A wheelchair rolls onto a lift platform over this flap. Raised, it stands at 64 degrees as a barrier; lowered, its tip rests on the floor.

It turns with a 14 mm steel shaft whose axis is 48 mm above the floor. Three 6 mm brackets carry the shaft: one at the flap's middle and one 317 mm to each side. Their bush flanges leave 313 mm from the middle to each side. At the middle, bracket and flange take up 4 mm one way and 3 mm the other, with a 12 mm radius round the shaft. The shaft is driven from one end with about 5.4 N m, and the flap must not slip on it.

The load is a 225 kg chair and rider on two wheels. With the platform folded, the flap must end within 280 mm of the shaft's axis to clear the track. Indoors; 600 a year.

The small drive lifts this flap on every ride, so it is aluminium: 4 mm 5052-H32, about 1.7 kg, in a grade that bends without cracking.

One piece does it all. The sheet is laser-cut, and its edge is curled three quarters round the shaft with 0.1 mm of clearance. That needs no separate hinge and stiffens the edge. The flap is 625.6 mm wide, 0.2 mm clear of the flanges on each side, with a 9 mm gap cut for the middle bracket. Four 6 mm cross holes take pins that lock it to the shaft.

It is 218 mm long and lies at about 1 in 3.8, which is steep for a rider alone. With 225 kg at mid-length and only half the width bearing, the sheet sees about 145 MPa; this temper yields near 190. The tip's corners are rounded to 8 mm for shins and floors.

The part in CadQuery (millimetres):

```python
"""Ramp."""

import math

import cadquery as cq

DECK_REAR = 84
RAMP_L = 218
RAMP_T = 4
RAMP_LUGS, RAMP_LUG_T, RAMP_SHAFT, RAMP_PIN = (DECK_REAR, 401, 718), 6, 14, 6
RAMP_W = RAMP_LUGS[2] - RAMP_LUGS[0] - RAMP_LUG_T - 2.4
RAMP_PINS = (-280, -220, 220, 280)

r = RAMP_SHAFT / 2 + 0.1
out = r + RAMP_T
c = math.sqrt(0.5)
ramp = (
    cq.Workplane("XY")
    .moveTo(0, r)
    .lineTo(RAMP_L, r)
    .lineTo(RAMP_L, out)
    .lineTo(0, out)
    .threePointArc((-out * c, -out * c), (out, 0))  # the edge is curled round the shaft
    .lineTo(r, 0)
    .threePointArc((-r * c, -r * c), (0, r))
    .close()
    .extrude(RAMP_W / 2, both=True)
    .edges("|Y and >X")
    .fillet(8)
    .cut(cq.Workplane("XY").box(32, 32, RAMP_LUG_T + 3))  # for the middle lug
    .copyWorkplane(cq.Workplane("ZX", origin=(0, out, 0)))
    .pushPoints([(z, 0) for z in RAMP_PINS])
    .hole(RAMP_PIN)
)

result = ramp
```
